Each folding arm of a 33.5 g quadcopter has a lower half, 800,000 a year, that holds a 7 x 16 mm motor upright at x 17 mm with its foot at z 8.8 (x along the open arm from the fold axis, z from the ground) and also stands on the ground. It turns on a 4.3 mm journal from z 12.2 to 13.4, under a 3.4 mm post, in a round room of 4.6 mm radius whose wall has a 0.55 mm notch with a 45° flank at 192° and an 8° ramp at 309°, for the open arm and the one folded by 117°; open, it lies against a stop and must resist 1.5 mN m. The upper half meets it at z 17.1 with a 5.4 mm beam, a 1.2 mm peg at (8, -1.2) and a lug, 2.9 mm wide with its top at z 19.75, that stands 4.7 mm beyond the motor's axis; its lid over the hub begins at z 19.55; two 0.5 mm leads run from the motor's foot to the hub, and falls are from 1 m.

PA6 is tough in falls and bends without cracking, which this half needs in two places. One is a finger in the hub's wall, 1 mm thick over 90°, with a bump that presses on the notch's flank. It should hold about 3.4 mN m, an estimate to be tested. The other is a loop, 0.7 mm thick, that springs out 0.4 mm over the lug and shuts the arm.

The motor stands on a ledge in a pod with 0.6 mm walls. Six ribs, each crushed by 0.045 mm, grip the can and take up small differences in its size. Slots in the pod's cone let it breathe.

A duct beside the pod takes the leads up into the hollow beam. In the hub a clip keeps them down, and a sleeve keeps them off the post; its foot runs on the journal with 0.05 mm of play.

The foot is a 1 mm blade under the pod. Everything opens up or down, so injection moulding needs no slides.

The model, in build123d:

```python
"""Lower arm."""

import math
from functools import cache
from build123d import *

ARM = 17  # fold axis to rotor axis
DRAFT = 0.6
CAP_Z = 20.5
BOSS_TOP = 12.2
HUB_R = 4.4
HUB_GAP, END_PLAY = 0.2, 0.15
POST_R = 1.7
POST_END = 13.4
CUP_R = 2.15
PIVOT_PLAY = 0.05  # on the radius
SLEEVE_R, RING_WALL = 2.45, 0.6  # the sleeve that keeps the leads off the post, and its foot round the journal
CLIP, CLIP_R, CLIP_Z = (60, 92), 3, 14.9  # the clip that keeps the leads down in the hub: degrees, tip, underside
BUMP_AT, BUMP_R, BUMP_DEPTH, BUMP_Z, BUMP_LEAD = 192, 0.6, 0.55, 13.6, 1.2  # detent
FINGER_T, FINGER_ROOT, FINGER_END, FINGER_SLIT = 1, 272, 182, 15  # thickness, and degrees round the hub; it trails as the arm folds
ARM_WALL, HUB_WALL = 0.65, 0.7
ARM_SEAM = 17.1
BEAM_HALF, BEAM_Z, BEAM_DRAFT, BEAM_EDGE_R = 2.7, 12.8, 2, 0.25
HUB_Z, ARM_TOP = BOSS_TOP + END_PLAY, CAP_Z - END_PLAY
POD_R = 4.25
POD_KNEE, POD_END_Z, POD_END_R = 7.6, 4.2, 2.9
DUCT_X, DUCT_HALF, DUCT_Z = 10.9, 1.4, 6.2
FOOT_T, FOOT_OUT, FOOT_IN, FOOT_ROOT = 1, 17.7, 13.7, 11.8
DRAIN_W, DRAIN_FROM, DRAIN_TOP = 1.4, 2.1, 6.7
LOOP_HALF, LOOP_LEG, LOOP_BAR, LOOP_Z, LOOP_TOP, LOOP_T = 2.5, 0.9, 1.3, 15.4, 21.2, 0.7
POD_RIM, POD_RIM_H = 0.15, 0.8  # the lip round the pod under the seam
BLEND_R = 1.5  # from beam to pod
PEG_AT = (8, -1.2)
PEG_D = 1.2
MOTOR_D = 7
MOTOR_Z = 8.8
BORE_R = MOTOR_D / 2 - 0.02
RIBS, RIB_R, RIB_CRUSH = 6, 0.4, 0.045  # crush ribs that grip the can in the pod
SLOPE = math.tan(math.radians(DRAFT))
BEARING_R = HUB_R + HUB_GAP
BUMP_PITCH_R = BEARING_R + BUMP_DEPTH - BUMP_R
FINGER_TOP = ARM_SEAM - 0.15
RING_OUT = CUP_R + PIVOT_PLAY + RING_WALL
HUB_FLOOR = HUB_Z + ARM_WALL + 0.15


def polar(r, angle):
    return (r * math.cos(math.radians(angle)), r * math.sin(math.radians(angle)))


def level(z):
    return Plane.XY.offset(z)


def sector(r, start, end):
    with BuildSketch() as sketch:
        with BuildLine():
            arc = CenterArc((0, 0), r, start, end - start)
            Polyline(arc @ 1, (0, 0), arc @ 0)
        make_face()
    return sketch.sketch


def turned(*points):
    """A solid of revolution about z through (radius, z) points."""
    with BuildPart() as part:
        with BuildSketch(Plane.XZ):
            Polygon(*points, align=None)
        revolve(axis=Axis.Z)
    return part.part


def peg(r, z0, z1, draft=DRAFT):
    """A round boss or bore that narrows from z0 to z1."""
    return turned((0, z0), (r, z0), (r - abs(z1 - z0) * math.tan(math.radians(draft)), z1), (0, z1))


def prism(sketch, z0, z1, draft=0.0):
    """A plan drawn out from z0 to z1; it narrows by the draft."""
    with BuildPart() as part:
        with BuildSketch(level(z0)):
            add(sketch)
        extrude(amount=z1 - z0, taper=draft)
    return part.part


def block(x0, x1, y0, y1, z0, z1, draft=0.0):
    """A rib or pocket that narrows from z0 to z1."""
    with BuildSketch() as plan:
        with Locations(((x0 + x1) / 2, (y0 + y1) / 2)):
            Rectangle(abs(x1 - x0), abs(y1 - y0))
    return prism(plan.sketch, z0, z1, draft)


def beam(half, z_end):
    """The beam between hub and pod, from the arm's seam up or down to z_end."""
    lean = abs(z_end - ARM_SEAM) * math.tan(math.radians(BEAM_DRAFT))
    with BuildPart() as part:
        with BuildSketch(Plane.YZ) as section:
            Polygon((-half, ARM_SEAM), (half, ARM_SEAM), (half - lean, z_end), (lean - half, z_end), align=None)
            fillet([v for v in section.vertices() if abs(v.Y - z_end) < 0.01], BEAM_EDGE_R)
        extrude(amount=ARM, dir=(1, 0, 0))
    return part.part


def blend(z_end):
    """The fillets between the beam's sides and the pod, from the arm's seam up or down to z_end."""
    with BuildSketch() as plan:
        with Locations((ARM, 0)):
            Circle(POD_R - 0.005)
            Rectangle(POD_R + 2 * BLEND_R, 2 * BEAM_HALF - 0.01, align=(Align.MAX, Align.CENTER))
        fillet([v for v in plan.vertices() if abs(abs(v.Y) - BEAM_HALF) < 0.1 and v.X > ARM - POD_R], BLEND_R)
    return prism(plan.sketch, ARM_SEAM, z_end, BEAM_DRAFT + 0.1)


@cache
def lower_arm_room():
    """Hub, beam, duct and motor bore, as the core forms them."""
    w = ARM_WALL
    with BuildPart() as room:
        add(peg(HUB_R - HUB_WALL, ARM_SEAM, HUB_FLOOR))
        add(beam(BEAM_HALF - w, BEAM_Z + w))
        add(block(DUCT_X + w, ARM, w - DUCT_HALF, DUCT_HALF - w, BEAM_Z + w + 0.1, DUCT_Z + w, DRAFT))
        with Locations((ARM, 0)):
            add(turned((0, ARM_SEAM), (BORE_R + 0.3, ARM_SEAM), (BORE_R + 0.15, ARM_SEAM - 0.3), (BORE_R + 0.065, MOTOR_Z), (BORE_R - 0.35, MOTOR_Z),
                       (BORE_R - 0.37, POD_KNEE - 0.6), (POD_END_R - 0.45, POD_END_Z + w), (0, POD_END_Z + w)))
            with PolarLocations(MOTOR_D / 2 - RIB_CRUSH + RIB_R, RIBS, start_angle=180 / RIBS):
                add(turned((0, MOTOR_Z), (RIB_R, MOTOR_Z), (RIB_R, ARM_SEAM - 1.4), (RIB_R - 0.25, ARM_SEAM - 0.4), (0, ARM_SEAM - 0.4)), mode=Mode.SUBTRACT)
    return room.part


@cache
def finger():
    """The thick stretch of the hub's wall that is the detent's spring."""
    with BuildPart() as wall:
        add(prism(sector(HUB_R - 0.3, FINGER_END, FINGER_ROOT + 20), HUB_Z, FINGER_TOP))
        add(peg(HUB_R - FINGER_T, ARM_SEAM, HUB_Z), mode=Mode.SUBTRACT)
    return wall.part


@cache
def finger_slot():
    """Frees the finger from the hub's floor."""
    with BuildPart() as slot:
        add(prism(sector(HUB_R, FINGER_END - FINGER_SLIT, FINGER_ROOT), HUB_Z, HUB_FLOOR))
        add(peg(HUB_R - FINGER_T, ARM_SEAM, HUB_Z), mode=Mode.INTERSECT)
        add(peg(RING_OUT, HUB_Z - 1, HUB_Z + 2, 0), mode=Mode.SUBTRACT)
    return slot.part


def finger_gaps():
    """The slit at the finger's end and the gap over it."""
    with BuildPart() as gaps:
        add(prism(sector(HUB_R + 1, FINGER_END - FINGER_SLIT, FINGER_END), ARM_SEAM, HUB_Z, DRAFT))
        add(prism(sector(HUB_R + 1, FINGER_END - 1, FINGER_ROOT), FINGER_TOP, ARM_SEAM))
        add(peg(RING_OUT, HUB_Z - 1, ARM_SEAM + 1, 0), mode=Mode.SUBTRACT)
    return gaps.part


def sleeve():
    """Stands between the leads and the post, from the hub's floor to its lid."""
    step, top = POST_END + 0.15 + ARM_WALL, ARM_TOP - ARM_WALL - 0.25
    return turned((0, HUB_Z), (RING_OUT, HUB_Z), (RING_OUT, step - 0.3), (SLEEVE_R + 0.05, step + 0.1), (SLEEVE_R - 0.01, top), (0, top))


def sleeve_bore():
    """The bore that runs on the journal, and the post's way through the sleeve."""
    r, step, top = CUP_R + PIVOT_PLAY, POST_END + 0.15, ARM_TOP - ARM_WALL - 0.25
    return turned((0, HUB_Z), (r, HUB_Z), (r, step - 0.3), (POST_R + 0.16, step), (POST_R + 0.1, top), (0, top))


def clip_zone(z0, z1, r):
    """The sector of the hub in which the leads' clip lies, out to r."""
    with BuildPart() as zone:
        add(prism(sector(r, *CLIP), z0, z1))
        add(peg(CLIP_R, z0, z1, 0), mode=Mode.SUBTRACT)
    return zone.part


def under_clip():
    """The window in the hub's floor through which the mould forms the clip."""
    return clip_zone(HUB_Z, CLIP_Z, HUB_R) & peg(HUB_R - HUB_WALL, ARM_SEAM, HUB_Z)


def drains():
    """Three slots in the pod's cone, through which the motor breathes."""
    with BuildPart() as slots:
        with BuildSketch(Plane.YZ.offset(DRAIN_FROM)) as arch:
            Polygon((-DRAIN_W / 2, POD_END_Z - 0.1), (DRAIN_W / 2, POD_END_Z - 0.1), (DRAIN_W / 2 - 0.05, DRAIN_TOP), (0.05 - DRAIN_W / 2, DRAIN_TOP), align=None)
            fillet(arch.vertices().group_by(Axis.Y)[-1], 0.4)
        slot = extrude(amount=POD_R, dir=(1, 0, 0), mode=Mode.PRIVATE)
        with Locations((ARM, 0)), PolarLocations(0, 3, start_angle=-90, angular_range=270):
            add(slot)
    return slots.part


def latch_loop():
    """The loop that rises from the pod and snaps over the upper half's lug."""
    inner, outer = POD_R + 0.05, POD_R + 0.05 + LOOP_T
    with BuildPart() as loop:
        add(turned((POD_R - 0.3, LOOP_Z), (outer - 0.3, LOOP_Z), (outer, LOOP_Z + 0.8), (outer, ARM_SEAM), (outer - 0.05, LOOP_TOP), (inner + 0.3, LOOP_TOP),
                   (inner + 0.03, LOOP_TOP - 0.3), (inner, ARM_SEAM), (POD_R - 0.3, ARM_SEAM)))
        with BuildSketch(Plane.YZ) as front:
            Polygon((-LOOP_HALF, LOOP_Z), (LOOP_HALF, LOOP_Z), (LOOP_HALF, ARM_SEAM), (LOOP_HALF - 0.05, LOOP_TOP), (0.05 - LOOP_HALF, LOOP_TOP), (-LOOP_HALF, ARM_SEAM), align=None)
            fillet(front.vertices().group_by(Axis.Y)[-1], 0.7)
        extrude(amount=2 * POD_R, mode=Mode.INTERSECT)
        add(loop_window(), mode=Mode.SUBTRACT)
    return loop.part


def loop_window():
    return block(POD_R - 1, POD_R + 2, LOOP_LEG - LOOP_HALF - 0.05, LOOP_HALF - LOOP_LEG + 0.05, LOOP_Z - 1, LOOP_TOP - LOOP_BAR, DRAFT)


@cache
def make_lower_arm():
    with BuildPart() as arm:
        add(peg(HUB_R, ARM_SEAM, HUB_Z))
        add(beam(BEAM_HALF, BEAM_Z))
        add(blend(BEAM_Z + 0.25))
        with BuildPart() as pod:
            with Locations((ARM, 0)):
                add(turned((0, ARM_SEAM), (POD_R, ARM_SEAM), (POD_R - (ARM_SEAM - POD_KNEE) * SLOPE, POD_KNEE), (POD_END_R, POD_END_Z), (0, POD_END_Z)))
            fillet(pod.edges().filter_by(GeomType.CIRCLE).sort_by(Axis.Z)[1], 4)
            fillet(pod.edges().filter_by(GeomType.CIRCLE).sort_by(Axis.Z)[0], 0.4)
        with BuildPart() as duct:
            add(block(DUCT_X, ARM, -DUCT_HALF, DUCT_HALF, BEAM_Z + 0.1, DUCT_Z, DRAFT))
            fillet([e for e in duct.edges() if e.center().X < ARM - 1 and e.center().Z < BEAM_Z], 0.35)
        with BuildPart():  # the foot
            with BuildSketch(Plane.XZ) as blade:
                Polygon((FOOT_IN, 0), (FOOT_OUT, 0), (FOOT_OUT + 0.1, DUCT_Z + 0.1), (FOOT_ROOT, DUCT_Z + 0.1), align=None)
                fillet(blade.vertices().group_by(Axis.Y)[0], 0.7)
            extrude(amount=FOOT_T, both=True)
            add(block(0, 2 * ARM, -FOOT_T / 2 - 0.05, FOOT_T / 2 + 0.05, DUCT_Z + 0.1, -0.1, DRAFT), mode=Mode.INTERSECT)
        with Locations((ARM, 0)):
            add(turned((0, ARM_SEAM), (POD_R + POD_RIM, ARM_SEAM), (POD_R + POD_RIM, ARM_SEAM - POD_RIM_H / 2), (POD_R - 0.1, ARM_SEAM - POD_RIM_H), (0, ARM_SEAM - POD_RIM_H))
                - loop_window())
            add(latch_loop())
        add(lower_arm_room(), mode=Mode.SUBTRACT)
        add(drains(), mode=Mode.SUBTRACT)
        add(sleeve())
        add(sleeve_bore(), mode=Mode.SUBTRACT)
        add(clip_zone(CLIP_Z, CLIP_Z + ARM_WALL, HUB_R - 0.3))
        add(under_clip(), mode=Mode.SUBTRACT)
        # the detent: a springy finger of the hub's wall with a bump on its end, drawn unbent
        add(finger())
        add(finger_slot(), mode=Mode.SUBTRACT)
        add(finger_gaps(), mode=Mode.SUBTRACT)
        for z, out, r in ((BUMP_Z, HUB_R - 0.3, 0.2), (BUMP_Z + BUMP_LEAD, BUMP_PITCH_R, BUMP_R), (FINGER_TOP, BUMP_PITCH_R, BUMP_R)):
            with BuildSketch(level(z)):
                with Locations(polar(out, BUMP_AT)):
                    Circle(r)
        loft(ruled=True)
        with Locations(PEG_AT):
            add(peg(PEG_D / 2 + ARM_WALL, BEAM_Z + 0.3, ARM_SEAM))
            add(peg(PEG_D / 2 + 0.07, ARM_SEAM, ARM_SEAM - 3), mode=Mode.SUBTRACT)
    return arm.part


result = make_lower_arm()
```
